A thin cable leaves a small instrument through its metal wall. Two identical halves grip it there, so that a tug never reaches the solder joints inside. Design the half. Datum: the cable's axis.

- Cable: 1.8 mm across, screened, with a soft and slippery fluoropolymer jacket.
- Seat: a notch 5.3 mm long along the cable and 11.2 mm wide, open to the outside, with 1.5 mm inner corner radii. Its floor is 1.5 mm below the axis.
- Above: a moving part 2 mm over the axis, which nothing may touch.
- Threads in the floor: two M1.6, 3 mm to either side of the axis, 2.6 mm in from the wall's outer face. The screws are 5 mm long.
- The cable may be bent sideways where it leaves, and its jacket must not be cut.
- Vacuum at 1e-6 mbar, bake at 80 °C.
- 600 halves a year.

A slippery jacket needs a squeeze, not just a snug hole. The groove has a radius of 1 mm, with a rib 0.2 mm high at mid-length. Two halves close to 1.6 mm there and press the 1.8 mm cable by a ninth. At both ends the groove flares to a radius of 1.2 mm over the last 1 mm. That turns its wall by only 11°, and a cable bent further would meet a sharp rim of 101° at the end face, which can cut its jacket. So the rims of both mouths are rounded to a radius of 0.2 mm. This opens the mouth to a radius of 1.36 mm at the end face and leaves 0.14 mm of wall over it.

PEEK keeps the jacket off the metal wall, gives off little gas and stands the bake. At this number it is milled from plate, in two set-ups.

Each half is 1.5 mm thick, so the pair fills the seat from its floor to 1.5 mm above the axis and stays 0.5 mm below the moving part. The outline, 5.2 x 11 mm with 1.5 mm corners, drops into the notch with 0.1 mm of play. Countersinks put the screw heads 0.05 mm below the surface. Both halves have them, so one part serves above and below.

CAD program (FreeCAD, mm):

```python
"""Cable clamp."""

import math

import FreeCAD as App
import Part
from FreeCAD import Vector

M1_6, M2, M3 = 1.6, 2, 3
CLEAR = {M1_6: 1.8, M2: 2.2, M3: 3.2}
FLAT_HEAD_H = {M1_6: 0.96, M2: 1.2}
HEAD_SUNK = 0.05
SINK = {d: d + 2 * (height + HEAD_SUNK) for d, height in FLAT_HEAD_H.items()}
LEDGE = 2.5
CABLE_Z = 4
GRIP_D, GRIP_RIB_H, GRIP_RIB_L = 2, 0.2, 2.6  # ribs squeeze the jacket to 1.6
FLARE, FLARE_L = 0.2, 1
RIM_R = 0.2  # keeps a bent cable's jacket from being cut
CLAMP_L = 5.2
CLAMP_W = 11
CLAMP_R = 1.5
CLAMP_T = CABLE_Z - LEDGE
CLAMP_HOLES = [(0, -3), (0, 3)]

mouth = GRIP_D / 2 + FLARE

# Plate with rounded corners
clamp = Part.makeBox(CLAMP_L, CLAMP_W, CLAMP_T, Vector(-CLAMP_L / 2, -CLAMP_W / 2, 0))
corners = [e for e in clamp.Edges if e.BoundBox.ZLength > CLAMP_T / 2]
clamp = clamp.makeFillet(CLAMP_R, corners)

# Cable groove on each side of the rib: round end, straight bore, flared mouth
r = GRIP_D / 2
x_rib = GRIP_RIB_L / 2
x_end = CLAMP_L / 2
tip = Vector(x_rib - r, 0, 0)
arc_mid = Vector(x_rib - r * math.cos(math.pi / 4), 0, -r * math.sin(math.pi / 4))
arc_end = Vector(x_rib, 0, -r)
outline = Part.makePolygon([
    arc_end,
    Vector(x_end - FLARE_L, 0, -r),
    Vector(x_end, 0, -mouth),
    Vector(x_end, 0, 0),
    tip,
])
arc = Part.Arc(tip, arc_mid, arc_end).toShape()
profile = Part.Face(Part.Wire([arc] + outline.Edges))
groove = profile.revolve(Vector(0, 0, 0), Vector(1, 0, 0), 360)
clamp = clamp.cut(groove)
clamp = clamp.cut(groove.rotated(Vector(0, 0, 0), Vector(0, 0, 1), 180))

# Shallower groove over the rib
clamp = clamp.cut(
    Part.makeCylinder(r, CLAMP_L, Vector(x_end, 0, -GRIP_RIB_H), Vector(-1, 0, 0))
)

# Rounded rims of both mouths
rims = [e for e in clamp.Edges if abs(e.BoundBox.ZLength - mouth) < 0.05]
clamp = clamp.makeFillet(RIM_R, rims)

# Countersunk screw holes, 90 degrees
sink_r = SINK[M1_6] / 2
for x, y in CLAMP_HOLES:
    clamp = clamp.cut(Part.makeCylinder(CLEAR[M1_6] / 2, CLAMP_T + 2, Vector(x, y, -1)))
    clamp = clamp.cut(Part.makeCone(0, sink_r, sink_r, Vector(x, y, CLAMP_T - sink_r)))

result = clamp.removeSplitter()
Part.show(result)
```
